A rotary mower has two knives that swing freely on its cutter bar, so that they fold back from a stone. Design the knife; we need 600 a year, plus spares.

Its pivot is 170 mm from the crankshaft, and the tip must reach 275. The cutter turns clockwise, seen from above, at up to 3,000 rpm. The knife swings on an 18 mm bush, in a gap of 4.8 mm between the bar above and the bush's 28 mm flange below. That flange is 3 mm thick, and the pivot bolt's head under it another 9.2. The head must not drag in the cut grass. The bar ends 30 mm beyond the pivot. Expect sand, stones and wet grass.

In the 4.8 mm gap a 4 mm sheet keeps 0.8 mm of play, enough to swing when dirty. Bush flange and bolt head hang 12.2 mm below it, so I crank the blade down by 20. At rest the head is then 7.8 mm above the blade's underside, but at speed the tip lifts. The pull on the lowered blade tips the knife up until it bears on the bar's end and on the inner rim of the bush's flange, 44 mm apart. So the 0.8 mm of play lifts the tip, 119 mm from that rim, by 2.2 mm, and bending adds about 1.6. The pull also bends the 60 x 8 bar: about 65 N m tilts its end up by 0.8 degrees, which lifts the tip another 1.5 mm against the head. That leaves the head about 2.5 mm above the edge at the tip. A 14 mm crank would clear the head by 1.8 mm at rest, but at speed the head would hang about 2.5 mm below the tip's edge, and drag. I ask the cutter hub's designer to make the hub 6 mm shorter, so that the bar sits 6 mm higher and the cutting height stays.

The crank has its price. At 3,000 rpm the metal beyond the bar's end pulls with about 2.8 kN, 10 to 20 mm below the eye. That bends the 50 x 4 section with 45 N m, or about 340 MPa, at which mild steel would yield. I use 42CrMo4, lasered, bent round 8 mm, then hardened to 45 HRC, which bears this well and also keeps the edge.

The eye is 18.6 mm. One edge, the leading one, is ground over the outer 44 mm with a 25 degree bevel on top, so the cutting line is the lowest one. The tip is rounded about the pivot.

The part in build123d (millimetres):

```python
"""Knife. Cranked down below its pivot bolt, with one edge, which leads clockwise as seen from above. The bevel is on top."""

import math
from build123d import *

CUT_WIDTH = 550
PIVOT_R, KNIFE_T, KNIFE_W, KNIFE_DROP, KNIFE_CRANK, KNIFE_BEND, BEVEL_ANGLE = 170, 4, 50, 20, (32, 56), 8, 25  # the drop keeps the edge below the bolt's head at speed, when the tip lifts by about 5
KNIFE_L = CUT_WIDTH / 2 - PIVOT_R
KNIFE_EDGE_FROM = 61
EYE_PLAY = 0.6
BUSH_D = 18


def strip(points, t, r):
    """The section of a sheet t thick whose middle follows the points, with bends of inside radius r."""
    corners = [Vector(*p) for p in points]
    ways = [(b - a).normalized() for a, b in zip(corners, corners[1:])]
    lefts = [Vector(-w.Y, w.X) for w in ways]
    with BuildSketch() as section:
        with BuildLine():
            for side in (t / 2, -t / 2):
                last = corners[0] + lefts[0] * side
                for p, u, v, m, n in zip(corners[1:], ways, ways[1:], lefts, lefts[1:]):
                    back = (r + t / 2) * math.tan(math.radians(u.get_angle(v)) / 2)
                    start, end = p - u * back + m * side, p + v * back + n * side
                    Line(last, start)
                    TangentArc(start, end, tangent=u)
                    last = end
                Line(last, corners[-1] + lefts[-1] * side)
            for p, n in ((corners[0], lefts[0]), (corners[-1], lefts[-1])):
                Line(p + n * t / 2, p - n * t / 2)
        make_face()
    return section.sketch


def outline(*corners):
    """A polygon; a corner's third number is its radius."""
    with BuildSketch() as shape:
        with BuildLine():
            Polyline(*[c[:2] for c in corners], close=True)
        make_face()
        for x, y, r in (c for c in corners if len(c) == 3):
            fillet(shape.vertices().sort_by_distance((x, y, 0))[0], r)
    return shape.sketch


ground = True

t, y, low = KNIFE_T, KNIFE_W / 2, -KNIFE_DROP
with BuildPart() as knife:
    extrude(Plane.XZ * strip([(-y, t / 2), (KNIFE_CRANK[0], t / 2), (KNIFE_CRANK[1], low + t / 2), (KNIFE_L, low + t / 2)], t, KNIFE_BEND), amount=y, both=True)
    with BuildSketch():
        Circle(KNIFE_L)
        Rectangle(2 * KNIFE_L, 2 * KNIFE_L, align=(Align.MAX, Align.CENTER), mode=Mode.SUBTRACT)
        Circle(y)
        Circle((BUSH_D + EYE_PLAY) / 2, mode=Mode.SUBTRACT)
    extrude(amount=KNIFE_DROP + t, both=True, mode=Mode.INTERSECT)
    run = t / math.tan(math.radians(BEVEL_ANGLE))
    if ground:
        extrude(Plane.YZ.offset(KNIFE_EDGE_FROM) * outline((-y, low), (-y, low + t), (run - y, low + t)), amount=KNIFE_L, dir=(1, 0, 0), mode=Mode.SUBTRACT)

result = knife.part
```
